Design the removable nose of a 13 kg survey drone. It completes the body's shape and holds the airspeed probe in clean air.

All positions are in mm from the nose tip, on the probe's axis.
- Outer shape, as width, height above and below the axis: 80, 26, 25 at 25 aft; 114, 44, 40 at 55 aft; 135, 56, 50 at the seam, 83 aft.
- The body's lip reaches 13 forward of the seam, inside the cap. Its outer face lies 1.15 inside the outer shape.
- Two M3 threads in that lip, 75 aft, 40 to each side and 40 below the axis, square to the surface.
- Probe: a tube of 4 diameter that stands 1.5 out of the tip. Its sensor, 16 across, begins 22 behind the tip. It is bonded in and must point straight ahead.
- Air load about 3 N at 22 m/s; knocks in handling; rain.
- 150 a year.

A round nose with a long probe socket inside is awkward to form from sheet: the socket would be a second piece to align and glue. Sintered in PA12, shell and socket are one piece, and 150 a year do not repay a moulding tool. It is painted afterwards.

The wall is 1 mm, which leaves 0.15 mm over the body's lip. The air load is trivial; knocks decide, and they land on the tip. There the hollow starts 4 mm back, so the tip is solid.

The probe sits in a boss 9 mm across that runs the full 22 mm back to the sensor. Its 4.2 mm bore leaves 0.1 mm a side for glue, and its length of more than five diameters keeps the tube straight.

Two 3.4 mm holes take the M3 screws into the lip. The cap ends 0.09 mm short of the seam plane, so that it does not jam against the body before the screws line up.

CAD program (CadQuery, mm):

```python
"""Nose cap. y runs aft and z up; the nose tip lies at x = 0, y = -375, z = 164."""

import math
import cadquery as cq

BOND = 0.1  # glue line
SEAM = 0.09  # the cap stops this far short of the seam plane
CLEAR = {2: 2.2, 2.2: 2.5, 2.9: 3.2, 3: 3.4, 4: 4.5, 5: 5.5, 6: 6.6}  # clearance hole for each screw
HULL = (
    (-375, 0, 164, 164, 2.1, 2.1),
    (-350, 40, 139, 190, 2.1, 2.2),
    (-320, 57, 124, 208, 2.2, 2.3),
    (-280, 71, 110, 224, 2.3, 2.6),
    (-220, 84, 96, 242, 2.4, 3.0),
    (-140, 95, 86, 259, 2.4, 3.2),
    (-40, 102, 80, 273, 2.4, 3.2),
    (60, 104, 78, 280, 2.4, 3.2),
    (160, 100, 82, 280, 2.4, 3.2),
    (260, 91, 95, 277, 2.4, 3.1),
    (380, 75, 123, 272, 2.3, 2.7),
    (500, 58, 156, 267, 2.2, 2.3),
    (640, 40, 188, 262, 2, 2),
    (760, 29, 203, 259, 2, 2),
    (885, 25, 208, 258, 2, 2),
)
HULL_WALL = 1
NOSE_Y, NOSE_Z = HULL[0][0], HULL[0][2]
NOSE_SEAM = -292
NOSE_SCREW = (NOSE_SEAM - 8, -54)
PITOT_D = 4
PITOT_BOSS = 22


def post(d, zs, plane):
    """A round boss between two heights."""
    return cq.Workplane(plane).workplane(offset=zs[0]).circle(d / 2).extrude(zs[1] - zs[0])


def through(knots, rows, t):
    """The row at t on smooth curves through the given rows."""

    def slope(i, j):
        a, b = max(i - 1, 0), min(i, len(knots) - 2)
        ha, hb = knots[a + 1] - knots[a], knots[b + 1] - knots[b]
        before, after = (rows[a + 1][j] - rows[a][j]) / ha, (rows[b + 1][j] - rows[b][j]) / hb
        return (before * hb + after * ha) / (ha + hb) if before and after else 0

    k = min(max(sum(knot <= t for knot in knots) - 1, 0), len(knots) - 2)
    h = knots[k + 1] - knots[k]
    s = (t - knots[k]) / h
    return [
        (1 + 2 * s) * (1 - s) ** 2 * a + s * (1 - s) ** 2 * h * slope(k, j) + s * s * (3 - 2 * s) * b + s * s * (s - 1) * h * slope(k + 1, j)
        for j, (a, b) in enumerate(zip(rows[k], rows[k + 1]))
    ]


SIDE_STEPS = 20


def run_of(y):
    """Distance along the hull, stretched at the round nose so that its curves stay smooth there."""
    return math.sqrt(y - NOSE_Y)


def body_point(y, angle):
    half, keel, crown, above, below = through([run_of(r[0]) for r in HULL], [r[1:] for r in HULL], run_of(y))
    c, s = math.cos(math.radians(angle)), math.sin(math.radians(angle))
    n = above if s > 0 else below
    r = (abs(c) ** n + abs(s) ** n) ** (-1 / n)
    return cq.Vector(half * r * c, y, (keel + crown) / 2 + (crown - keel) / 2 * r * s)


def body_normal(y, angle):
    along = body_point(y + 0.02, angle) - body_point(y - 0.02, angle)
    return along.cross(body_point(y, angle + 0.1) - body_point(y, angle - 0.1)).normalized()


def inner_point(y, angle, inset):
    n = body_normal(y, angle)
    return body_point(y, angle) - cq.Vector(n.x, 0, n.z) * (inset / (1 - n.y**2))


def body_section(y, inset=0.0):
    points = [inner_point(y, 180 * k / SIDE_STEPS - 90, inset) for k in range(SIDE_STEPS + 1)]
    ends = [cq.Vector((points[1] - points[0]).Length, 0, 0), cq.Vector(-(points[-1] - points[-2]).Length, 0, 0)]
    side = cq.Edge.makeSpline(points, tangents=ends, parameters=list(range(SIDE_STEPS + 1)), scale=False)
    return cq.Wire.assembleEdges([side, side.mirror("YZ")])


def body(y0, y1, inset=0.0, stations=32):
    """The solid between two stations, inset from the outer surface."""
    a, b = run_of(y0), run_of(y1)
    count = max(math.ceil((b - a) / run_of(HULL[-1][0]) * stations), 2)
    runs = [a + (b - a) * k / count for k in range(count + 1)]
    return cq.Workplane(obj=cq.Solid.makeLoft([body_section(NOSE_Y + u * u, inset) for u in runs]))


def on_hull(y, angle):
    """Place on the fuselage's surface, z pointing out."""
    return cq.Plane(origin=body_point(y, angle), normal=body_normal(y, angle))


pitot = cq.Plane(origin=(0, NOSE_Y, NOSE_Z), xDir=(1, 0, 0), normal=(0, 1, 0))
hollow = body(NOSE_Y + 4, NOSE_SEAM + 1, HULL_WALL).cut(post(PITOT_D + 5, (0, PITOT_BOSS), pitot))
screw = post(CLEAR[3], (-4, 2), on_hull(*NOSE_SCREW))

result = (
    body(NOSE_Y + 0.3, NOSE_SEAM - SEAM)
    .cut(hollow)
    .cut(post(PITOT_D + 2 * BOND, (-1, PITOT_BOSS + 1), pitot))
    .cut(screw)
    .cut(screw.mirror("YZ"))
)
```
